The shell is the front and sides of a small outdoor camera, and it sets the lens square over the sensor and keeps dust and stray light out. All sizes are from its back rim and centre, y up. A mount holds it as a box 30 mm square and 10 mm deep; two hooks, about 15 mm long, reach over the front of its left and right edges to 13.7 mm from the centre. The board is 26.8 mm square, with its front face at 5.9 mm and 1.9 mm holes at (-9, -9) and (9, 9), where a rear cover clamps it with 1.7 mm screws whose tips reach 9.6 mm. The sensor, 12.2 x 13.2 mm with its leads, stands 3.35 mm off the board. A socket 7.9 mm wide, centred at x = 9.7, comes out through the bottom edge behind the board. The M12 x 0.5 lens has thread from 13.5 to 26 mm, a 2.4 mm lock ring behind its head, and takes 10 N sideways at 31.6 mm. We make 30,000 a year.

Focus depends on the distance from lens to board, so one piece sets both. It is moulded in ABS, which hardly swells in damp air.

The lens tube ends at 20.6 mm. That gives the lens 7.1 mm of thread and leaves 3 mm between ring and lens head for focusing. The tube is 16.4 mm across at its root, where the knock gives 10 × 20.9 / 309 = 0.7 MPa.

Inside, a 1 mm skirt comes down to the board round the sensor and closes a chamber of 13 x 14.4 mm, with 0.25 mm over the sensor. Two posts meet the board round its screw holes and take the screws.

The box's walls are 1.2 mm with 1 degree of draft. The front edge is rounded to 0.8 mm, but only 0.3 mm under the hooks, so that they bear on a flat land.

Everything draws along the lens axis. The bore is moulded undersize, then drilled and tapped, which spares an unscrewing core.

The model, in FreeCAD:

```python
"""Camera shell. With a smaller, drafted bore it is the moulding before its thread is cut."""

import math
import FreeCAD as App
import Part
from FreeCAD import Vector

DRAFT = 1.0
FINE_DRAFT = 0.6  # on the skirt, outside and inside
LEAD_IN = 0.3
EDGE_R = 0.4
CAMERA_PILOT = 1.35
CAMERA_W, CAMERA_D, CAMERA_R, CAMERA_EDGE_R = 30.0, 10.0, 1.6, 0.8
CAMERA_WALL = 1.2
LAND_L, LAND_R = 14.6, 0.3  # under each hook the front's edge is nearly square
CHAMBER_W, CHAMBER_L, CHAMBER_R, SKIRT_T = 13.0, 14.4, 0.6, 1.0  # the sensor's dark chamber
PANEL_W, PANEL_T, PANEL_R = 21.5, 0.7, 1.4
CHAMBER_TOP = CAMERA_D + PANEL_T - CAMERA_WALL
POST_PITCH, PANEL_HOLE_D, PANEL_HOLE_DEPTH = 18.0, 2.0, 1.0
POST_D = 3.6
SCREW_POSTS = [(-POST_PITCH / 2, -POST_PITCH / 2), (POST_PITCH / 2, POST_PITCH / 2)]
TUBE_D, TUBE_TOP, TUBE_DRAFT = 16.4, 20.6, 1.5
LENS_THREAD_D = 12.0
NOTCH_PLAY = 0.2
BOARD_T = 1.0
BOARD_Z = 4.9
SOCKET_X = 9.7
SOCKET_W = 7.9


def lean(length, angle=DRAFT):
    """How far a drafted face moves over that length."""
    return length * math.tan(math.radians(angle))


def socket_notch():
    """The notch for the socket in the shell's lower wall, in section (x, z)."""
    half, top = SOCKET_W / 2 + NOTCH_PLAY, BOARD_Z + NOTCH_PLAY
    return [(SOCKET_X - half - lean(top), 0), (SOCKET_X + half + lean(top), 0), (SOCKET_X + half, top), (SOCKET_X - half, top)]


def rounded_rectangle(width, length, radius, z):
    """A centred wire with round corners, at height z."""
    x, y = width / 2 - radius, length / 2 - radius
    corners = [(x, y, 0), (-x, y, 90), (-x, -y, 180), (x, -y, 270)]
    arcs = [Part.makeCircle(radius, Vector(cx, cy, z), Vector(0, 0, 1), a, a + 90) for cx, cy, a in corners]
    edges = []
    for arc, following in zip(arcs, arcs[1:] + arcs[:1]):
        edges.append(arc)
        edges.append(Part.makeLine(arc.valueAt(arc.LastParameter), following.valueAt(following.FirstParameter)))
    return Part.Wire(edges)


def drafted_block(width, length, radius, z, height, angle):
    """A rounded block that narrows from z to z + height; a negative height goes down."""
    inset = lean(abs(height), angle)
    start = rounded_rectangle(width, length, radius, z)
    end = rounded_rectangle(width - 2 * inset, length - 2 * inset, radius - inset, z + height)
    return Part.makeLoft([start, end], True, True)


def edges_at(shape, z):
    """The edges centred at height z."""
    return [e for e in shape.Edges if abs(e.CenterOfMass.z - z) < 1e-4]


bore_d = LENS_THREAD_D

inner_w, ceiling, panel_z = CAMERA_W - 2 * CAMERA_WALL, CAMERA_D - CAMERA_WALL, CAMERA_D + PANEL_T
board_top = BOARD_Z + BOARD_T

shell = drafted_block(CAMERA_W, CAMERA_W, CAMERA_R, LEAD_IN, CAMERA_D - LEAD_IN, DRAFT)
shell = shell.makeFillet(CAMERA_EDGE_R, edges_at(shell, CAMERA_D))
shell = shell.fuse(drafted_block(CAMERA_W, CAMERA_W, CAMERA_R, LEAD_IN, -LEAD_IN, 45)).removeSplitter()

# flat lands for the mount's hooks
half_w = CAMERA_W / 2
half_top = half_w - lean(CAMERA_D - LEAD_IN)
section = [(-half_w, LEAD_IN), (half_w, LEAD_IN), (half_top, CAMERA_D), (-half_top, CAMERA_D), (-half_w, LEAD_IN)]
lands = Part.Face(Part.makePolygon([Vector(x, -LAND_L / 2, z) for x, z in section])).extrude(Vector(0, LAND_L, 0))
lands = lands.makeFillet(LAND_R, [e for e in edges_at(lands, CAMERA_D) if abs(e.CenterOfMass.x) > 1])
shell = shell.fuse(lands).removeSplitter()

# raised panel and lens tube
panel = Part.Face(rounded_rectangle(PANEL_W, PANEL_W, PANEL_R, CAMERA_D)).extrude(Vector(0, 0, PANEL_T))
shell = shell.fuse(panel).removeSplitter()
shell = shell.makeFillet(0.3, edges_at(shell, panel_z))
panel_foot = [
    e for e in edges_at(shell, CAMERA_D)
    if max(abs(e.CenterOfMass.x), abs(e.CenterOfMass.y)) < PANEL_W / 2 + 0.01
]
shell = shell.makeFillet(0.3, panel_foot)
tube_h = TUBE_TOP - panel_z
tube = Part.makeCone(TUBE_D / 2, TUBE_D / 2 - lean(tube_h, TUBE_DRAFT), tube_h, Vector(0, 0, panel_z))
shell = shell.fuse(tube).removeSplitter()
tube_foot = max(edges_at(shell, panel_z), key=lambda e: e.Length)
shell = shell.makeFillet(0.3, [tube_foot])
shell = shell.makeFillet(EDGE_R, edges_at(shell, TUBE_TOP))

# room for the board, and its two posts
shell = shell.cut(drafted_block(inner_w, inner_w, CAMERA_R - 1, 0, ceiling, DRAFT))
shell = shell.makeFillet(0.3, edges_at(shell, ceiling))
for x, y in SCREW_POSTS:
    shell = shell.fuse(Part.makeCylinder(POST_D / 2, ceiling - board_top, Vector(x, y, board_top)))

# skirt that seats on the board: with the lens it closes the sensor's chamber to light and dust
skirt = drafted_block(
    CHAMBER_W + 2 * SKIRT_T, CHAMBER_L + 2 * SKIRT_T, CHAMBER_R + SKIRT_T, ceiling, board_top - ceiling, FINE_DRAFT
)
shell = shell.fuse(skirt).removeSplitter()
shell = shell.cut(drafted_block(CHAMBER_W, CHAMBER_L, CHAMBER_R, board_top, CHAMBER_TOP - board_top, FINE_DRAFT))

notch = socket_notch()
notch_face = Part.Face(Part.makePolygon([Vector(x, 1 - inner_w / 2, z) for x, z in notch + notch[:1]]))
shell = shell.cut(notch_face.extrude(Vector(0, -(CAMERA_WALL + 2), 0)))

# thread for the M12 x 0.5 lens
shell = shell.cut(Part.makeCylinder(bore_d / 2, TUBE_TOP - CHAMBER_TOP, Vector(0, 0, CHAMBER_TOP)))

# four holes in the panel: two are blind, two go on as the pilots that the screws fill
for x in (-POST_PITCH / 2, POST_PITCH / 2):
    for y in (-POST_PITCH / 2, POST_PITCH / 2):
        shell = shell.cut(Part.makeCylinder(PANEL_HOLE_D / 2, PANEL_HOLE_DEPTH, Vector(x, y, panel_z - PANEL_HOLE_DEPTH)))
for x, y in SCREW_POSTS:
    shell = shell.cut(Part.makeCylinder(CAMERA_PILOT / 2, panel_z - BOARD_Z, Vector(x, y, BOARD_Z)))

result = shell.removeSplitter()
Part.show(result)
```
